A concealed hinge at the top and bottom of a sheet-steel cabinet door needs a leaf on the door's side. 4,000 are needed a year. Measured from the pin's axis:

- The pin is 5 mm in diameter and fixed in the cabinet. The door turns on it by 105 degrees.
- The door's side wall has its inner face 4.8 mm outward. The inner face of its bevelled front edge starts there, 7.0 mm in front of the axis, and runs inward and forward at 30 degrees to the door's face.
- The cabinet's sealing lip is 9 mm inward of the axis and its gutter 8.5 mm behind; the leaf must clear both as it turns.
- At the top, 4 mm of pin is left above a 1 mm washer.
- Pushing the open door against its stop loads one leaf with up to 300 N in its plane.

The corner between the door's side wall and bevel hides the leaf, so its outline fills that corner and can be welded along both faces. It reaches 4.2 mm inward and behind the pin, with 2 mm corner radii, and so turns clear of lip and gutter.

I cut it from 3 mm S355, which leaves 1 mm of the pin standing above it at the top. The hole is 5.3 mm, drilled in a jig because it is a running fit. The narrowest section beside it is (1.55 + 2.15) x 3 = 11 mm², so 300 N gives 27 MPa. The leaf is powder-coated together with the door, with its hole plugged. The upper pin is coated with the cabinet, and 0.08 mm on both pin and bore would take 4 x 0.08 = 0.32 mm, more than the 0.3 mm of play. With the bore bare, 0.14 mm is left.

The model, in FreeCAD:

```python
"""Door leaf. Fills the corner between the door's rim and its bevel."""

from math import cos, radians, tan
import FreeCAD as App
import Part
from FreeCAD import Vector

FACE = 300
SHEET = 1.2
THICK = 3
DOOR_W = 694
BEVEL = 10
BEVEL_ANGLE = 30
PIN_X = 341
PIN_Y = -286.5
PIN_D = 5
PIN_PLAY = 0.3
KNUCKLE = 4.2

rim, slope = DOOR_W / 2 - SHEET - PIN_X, radians(BEVEL_ANGLE)
bevel = [Vector(x, (x + PIN_X - DOOR_W / 2 + BEVEL) * tan(slope) + SHEET / cos(slope) - FACE - PIN_Y, 0) for x in (-KNUCKLE, rim)]
outline = Part.makePolygon([*bevel, Vector(rim, KNUCKLE, 0), Vector(-KNUCKLE, KNUCKLE, 0), bevel[0]])
leaf = Part.Face(outline).extrude(Vector(0, 0, THICK))
leaf = leaf.makeFillet(2, [e for e in leaf.Edges if e.BoundBox.ZLength > THICK / 2])
leaf = leaf.cut(Part.makeCylinder((PIN_D + PIN_PLAY) / 2, THICK + 2, Vector(0, 0, -1)))

result = leaf
Part.show(result)
```
